- Plates that split and cool the arc when a switch blade opens 30 A at 480 V. Each pole has five in a fan, and a sixth that fixes the stack to the pole's copper link.
- Datum: the blade's pivot. The blade is 2.28 mm thick, its tip runs at a radius of 52 mm, and it swings 40°.
- Fan: plates lie radially, 14° to 38° above the closed blade, in steps of 6°.
- Side sheets: two, 1.5 mm thick and 15 mm apart, with slots of 8.1 × 1.62 mm. In the fan the slots are centred at a radius of 58 mm.
- Link: the sixth plate lies flat on it under an M5 screw. The side sheets' slots for it are centred 6 mm from the screw's axis.
- One design must serve all six places.
- 54,000 a year.

At 54,000 a year the plate has to be one blanked shape that fits every place. It is 1.52 mm DC01, because steel is magnetic and draws the arc in; zinc plating protects it.

The body is 21 × 15 mm and fills the space between the side sheets. A notch 5.5 mm wide opens toward the pivot. The blade passes with 1.6 mm at each side and 2.7 mm beyond its tip, so the plates surround the end of the blade as it rises past them. The same notch takes the M5 screw when the plate serves as the foot.

Fanned at 6°, the plates are closest at their inner ends, 43 mm from the pivot: 43 × 0.105 − 1.52 = 3 mm of air.

A tab 8 mm wide at each side goes through the side sheet's slot. Its end is then staked out to 9.2 mm, wider than the 8.1 mm slot, so the stack holds together without screws. The tab's centre is 6 mm from the centre of the notch's round end, as both kinds of slot require.

The model, in CadQuery:

```python
"""Arc plate. The notch opens toward -x; the tabs are spread over the side sheets.

The origin is the centre of the notch's round end, at half the thickness:
52 mm from the blade's pivot in the fan, on the M5 screw's axis in the foot.
"""

import cadquery as cq

G16 = 1.52
PLATE_W, TAB, TAB_X, CHEEK_T, NOTCH = 15, 8, 6, 1.5, 5.5
staked = True

through = PLATE_W + 2 * CHEEK_T

plate = (
    cq.Workplane("XY")
    .center(1.5, 0)
    .rect(21, PLATE_W)
    .extrude(G16 / 2, both=True)
    .edges("|Z")
    .fillet(1)
)

tabs = (
    cq.Workplane("XY")
    .center(TAB_X, 0)
    .rect(TAB, through)
    .extrude(G16 / 2, both=True)
)
heads = (
    cq.Workplane("XY")
    .pushPoints([(TAB_X, -(through + 1) / 2), (TAB_X, (through + 1) / 2)])
    .rect(TAB + 1.2 if staked else TAB, 1)
    .extrude(G16 / 2, both=True)
)
plate = plate.union(tabs).union(heads)
if not staked:
    plate = plate.union(
        cq.Workplane("XY")
        .center(TAB_X, 0)
        .rect(TAB, through + 2 * (TAB + 1.2) / TAB)
        .extrude(G16 / 2, both=True)
    )

notch = (
    cq.Workplane("XY")
    .center(-6, 0)
    .slot2D(12 + NOTCH, NOTCH)
    .extrude(G16, both=True)
)

result = plate.cut(notch)
```
